In a fan heater's drawer, this piece divides the blower's room at the rear from the outlet in front. It is also the seat on which a swinging flap rests when cold.

Measured from the drawer's floor and the front face of its rear wall:

- Drawer: 527 mm wide inside, walls 95 mm high.
- Blower mouth in the rear wall: 300 x 38 mm, its centre 26 mm up.
- Flap spindle: across the drawer, 27 mm up and 92.5 mm forward.
- Cold flap: leans back 45 degrees. Its contact face is a flat strip, 15 mm behind and parallel to the radius through the spindle, from 74.5 to 79.5 mm out along that radius.
- Air must be free to pass over the top.
- Pressure 15 Pa; air up to 130 °C in front.
- Needed: 20,000 a year.

The load is nothing: 15 Pa on some 0.04 m² is 0.6 N. What matters is a straight, flat seat at the right angle. I fold it from 1.5 mm aluminised DX51D, which stands the hot air and welds to the drawer.

It has three flats. An 18 mm foot lies on the drawer's floor, pointing to the rear. The upright stands 36.5 mm in front of the rear wall and rises 60 mm. Then the lip leans back 45 degrees for 18.5 mm, in the plane of the flap's contact face, and ends 1 mm past the contact strip. The 5 mm strip therefore lies wholly on flat metal, clear of the bend.

The top ends 73 mm above the floor, which leaves the way over it open. At 525 mm long it drops into the drawer with 1 mm at each end.

CAD program (CadQuery, mm):

```python
"""Baffle, drawn where it stands in the heater: x along the drawer, whose middle is at CORE_X, y to the rear, z up.
The drawer's floor is at z = 25, the front face of its rear wall at y = 160.5."""

import math

import cadquery as cq

FRAME = 1.5
LAP = 18
CORE_X = -57
FOOT_H = 12
FLOOR_Z = FOOT_H + FRAME
DUCT_L = 540
HOT_Y = 68
DUCT_BOARD = 10
DRAWER_HALF = DUCT_L / 2 - 5
DRAWER_Z, DRAWER_INNER = FLOOR_Z + DUCT_BOARD, DRAWER_HALF - FRAME
PIVOT_Z = 52
FLAP_R = 80.5
FLAP_W = 30
FLAP_SWING = 45
KNEE_R = 62
FLAP_AT = cq.Location((CORE_X, HOT_Y, PIVOT_Z), (1, 0, 0), -FLAP_SWING)
SEAT, KNEE = ((FLAP_AT * cq.Location((0, FLAP_W / 2, r))).toTuple()[0][1:] for r in (FLAP_R, KNEE_R))  # of the baffle, in y and z

half, floor = DRAWER_INNER - 1, DRAWER_Z + FRAME

swing = math.radians(FLAP_SWING)
seat_inner = (SEAT[0] + FRAME * math.cos(swing), SEAT[1] - FRAME * math.sin(swing))
knee_inner = (KNEE[0] + FRAME, KNEE[1] - FRAME * math.tan(swing / 2))
foot, foot_inner = (KNEE[0], floor), (KNEE[0] + FRAME, floor + FRAME)


def bends(a, b):
    """The edges along x through two corners of the section."""
    return cq.selectors.NearestToPointSelector((CORE_X, *a)) + cq.selectors.NearestToPointSelector((CORE_X, *b))


result = (
    cq.Workplane("YZ", origin=(CORE_X - half, 0, 0))
    .polyline([
        SEAT, KNEE, foot, (KNEE[0] + LAP, floor),
        (KNEE[0] + LAP, floor + FRAME), foot_inner, knee_inner, seat_inner,
    ])
    .close()
    .extrude(2 * half)
    .edges("|X").edges(bends(knee_inner, foot_inner)).fillet(FRAME)
    .edges("|X").edges(bends(KNEE, foot)).fillet(2 * FRAME)
)
```
